Design the upright spindle on which a hoe's arm swings. It turns with the arm; the barrel round it stands still.

All depths run down from the top face of the arm's upper boss. The boss and plate are bored 45 mm, down to 25. The barrel starts at 27, with a seal for a 45 mm shaft in its mouth. Two taper roller bearings of 35 mm bore have their outer faces at 36.5 and 121.5. Below them a separate sleeve, bored 35.05 mm, ends in a floor at 153 with a 25.5 mm hole. A self-locking M25 x 1.5 nut, 10.5 mm high, seats at 162 and clamps sleeve, bearings and spindle together. Two full threads must show beyond it.

The spindle goes in from above, through bearings already in place, and must be held while the nut is drawn to 80 Nm. A stone tilts the joint with 2.2 kNm and pushes it with 8 kN. Expect soil and wet. 150 a year.

Everything slides on from one end, so the diameters step down from a 54 mm head: a 45 mm neck, a 35 mm journal, then the thread. The neck ends at 36.5 mm, where its shoulder backs the upper bearing.

The arm's two bosses sit about 133 mm apart, so the tilt puts 16.5 kN on each, and the side push 4 more. At the neck's shoulder, 24 mm from the boss's middle, 20.5 kN bend the 35 mm journal with 0.49 kNm, or 117 MPa. 42CrMo4 carries that easily and can be induction-hardened where the seal and bearings sit. Neck and journal are then ground.

The journal is 0.01 mm under size, so it slides through the bearings, and its last 7 mm taper to 30 as a lead. It stops at 151, 2 mm short of the sleeve's floor, so the nut pulls on the sleeve and not on the spindle's step. The total below the head is 177 mm. Two flats, 46 mm apart, let a spanner hold the head.

The model, in CadQuery:

```python
"""Arm spindle."""

import math
import cadquery as cq

M25_FINE = (25, 1.5, 23.5)
LEAD_IN = 1
RUNNING = 0.04  # play of a pin in its bore
BARREL_L = 104
BEARING_ID = 35
SEAL_ID = 45
CONE_SUNK = 9.5
ARM_T = 10
ARM_PLAY = 2
ARM_GAP = BARREL_L + 2 * ARM_PLAY
BOSS_H = 15
NECK_D, JOURNAL_D = SEAL_ID - RUNNING, BEARING_ID - 0.01  # the journal is h6: it slides through the cones, and the nut clamps them
JOURNAL_LEAD_D, JOURNAL_LEAD_L = 30, 7
NECK_L = BOSS_H + ARM_T + ARM_PLAY + CONE_SUNK
HEAD_D, HEAD_H, HEAD_EDGE = 54, 7, 4
HEAD_FLATS = 46  # a spanner holds the spindle while its nut is drawn to 80 Nm
SLEEVE_FLANGE_T = 3
ARM_SHIM = (SEAL_ID, 55, 1)  # DIN 988, picked at assembly: it fills what the welded arm leaves under the sleeve's flange
JOURNAL_END = 151  # from the spindle's head
SPINDLE_GRIP = 2 * (BOSS_H + ARM_T) + ARM_GAP + ARM_SHIM[2] + SLEEVE_FLANGE_T
SPINDLE_NUT_H = 10.5
THREAD_RELIEF_D, THREAD_RELIEF_L, THREAD_LEAD = 22.6, 4, 1.5
SPINDLE_L = SPINDLE_GRIP + SPINDLE_NUT_H + 2 * M25_FINE[1] + THREAD_LEAD  # two full turns stand beyond the nut's locking ring
CENTRE_D = 5  # centre hole for the tailstock


def lathe_part(profile):
    """A piece of revolution about z from its half section (radius, z)."""
    return cq.Workplane("XZ").polyline(profile).close().revolve(360, (0, 0, 0), (0, 1, 0))


def centre_hole(z):
    """Closes a half section at the end that ran on the tailstock."""
    return [(CENTRE_D / 2, z), (0, z + CENTRE_D / 2 * math.sqrt(3))]


shorter = 0

head, neck, journal, thread, relief = HEAD_D / 2, NECK_D / 2, JOURNAL_D / 2, M25_FINE[0] / 2, THREAD_RELIEF_D / 2
neck_end, journal_end, end = (shorter - length for length in (NECK_L, JOURNAL_END, SPINDLE_L))

result = lathe_part([
    (0, HEAD_H), (head - HEAD_EDGE, HEAD_H), (head, HEAD_H - HEAD_EDGE), (head, 0), (neck, 0),
    (neck, neck_end + LEAD_IN), (neck - LEAD_IN / 2, neck_end), (journal, neck_end),
    (journal, journal_end + JOURNAL_LEAD_L), (JOURNAL_LEAD_D / 2, journal_end), (relief, journal_end),
    (relief, journal_end - THREAD_RELIEF_L), (thread, journal_end - THREAD_RELIEF_L),
    (thread, end + THREAD_LEAD), (thread - THREAD_LEAD, end), *centre_hole(end),
]).intersect(cq.Workplane("XY").box(2 * HEAD_D, HEAD_FLATS, 3 * SPINDLE_L))
```
